A drink rises through a chute to a hatch on top of our robot. Fingers must not get down past it. Design the loose tube that hangs in the chute's mouth and narrows the gap round the item, yet gives way upward if something is caught.

Datum: the ledge inside the chute, heights upward. The mouth below the ledge is 85.2 mm across and 2.5 mm deep; above it the throat is 88 mm. Items are 66 or 70 mm wide. Their full width must be well inside the tube while the hatch, higher up, is still shut. At that moment a can's full width reaches 4 mm above the ledge, but a bottle's ends 43.3 mm below it. A light beam crosses the throat 42 mm above the ledge; the lifted tube must stay below 40 mm to leave it free.

A cup of 79 mm outside diameter brings the item. It has a belt 87 mm across, whose top is 31 mm below the cup's rim and rises to 6.5 mm below the ledge. The belt may carry your tube up. A retaining ring, 3 mm high, is bonded round its foot afterward.

400 a year; light weight matters.

The tube must hang freely, weigh almost nothing and let the cup in. I print it in PA12 powder: thin, tough, and without a mould for 400 pieces.

The bore is 82 mm, 1.5 mm clear of the cup all round. It leaves 6 mm round a centred bottle and 8 mm round a centred can. Pushed aside, though, a bottle would leave 12 mm on one side in a plain bore, which just stops a 12 mm finger with no margin, and a can would leave up to 16 mm, which lets it down past. So the top 2.5 mm narrows inside to 76 mm, with a 45 degree lead below; that leaves 10 mm at most beside a can. The cup's rim stops 31 mm above the foot and never gets there. A 1.2 mm wall makes the outside 84.4 mm, 0.4 mm clear in the mouth, and keeps the weight near 0.2 N, so a caught finger simply lifts it.

A collar of 87.4 mm, 2.5 mm high, rests on the ledge. The tube is 54 mm long, so it reaches 51.5 mm below the ledge. Under the shut hatch a can's full width fills it, and a bottle's is 8 mm inside; in a tube of 46 mm it would be only 0.2 mm inside. The narrow top is no help down there, so the lowest 8 mm narrows inside as well, to 81 mm: that leaves 11 mm at most beside a bottle, and still 1 mm all round the cup.

This length needs the lift to stop 8 mm lower, or the tube's top would rise to 47.5 mm above the ledge, into the light beam. I ask the lift's designer to lower its upper stop, and the switch there, by 8 mm. The item then stands 8 mm lower in the hatch.

With that stop the belt lifts the tube 37 mm, and its top to 39.5 mm above the ledge; the retaining ring allows 46. A hand can pull it up that far, into the beam, but the hand breaks the beam anyway, and the tube drops back when it is let go.

The inside is tapered at the foot to lead the cup in, and chamfered at the top.

CAD program (CadQuery, mm):

```python
"""Throat sleeve."""

import cadquery as cq

SLEEVE = (82, 1.2, 54)
SLEEVE_COLLAR = (87.4, 2.5)
SLEEVE_NECK, SLEEVE_FOOT = (76, 2.5), (81, 8)  # bore and height of the narrow top, which stops a finger beside a can, and of the narrow foot, which does so beside a bottle


def turned(profile):
    """Revolves corners (radius, z) about z."""
    return cq.Workplane("XZ").polyline(profile).close().revolve(360, (0, 0), (0, 1))


def make_throat_sleeve():
    """z = 0 is the foot; the chute's ledge lies at z = 51.5. Hangs so low that the full width of a can or a bottle plugs it before the hatch opens. Only its weight keeps it down: the cup, or anything caught at its wall, lifts it."""
    (bore, thick, length), (collar, high), (neck, top), (foot, low) = SLEEVE, SLEEVE_COLLAR, SLEEVE_NECK, SLEEVE_FOOT
    r, neck, foot = bore / 2, neck / 2, foot / 2
    return turned([(r + 0.4, 0), (r + thick, 0), (r + thick, length - high), (collar / 2, length - high), (collar / 2, length), (neck + 1, length), (neck, length - 1),
                   (neck, length - top), (r, length - top - (r - neck)), (r, low + r - foot), (foot, low), (foot, 2)])


result = make_throat_sleeve()
```
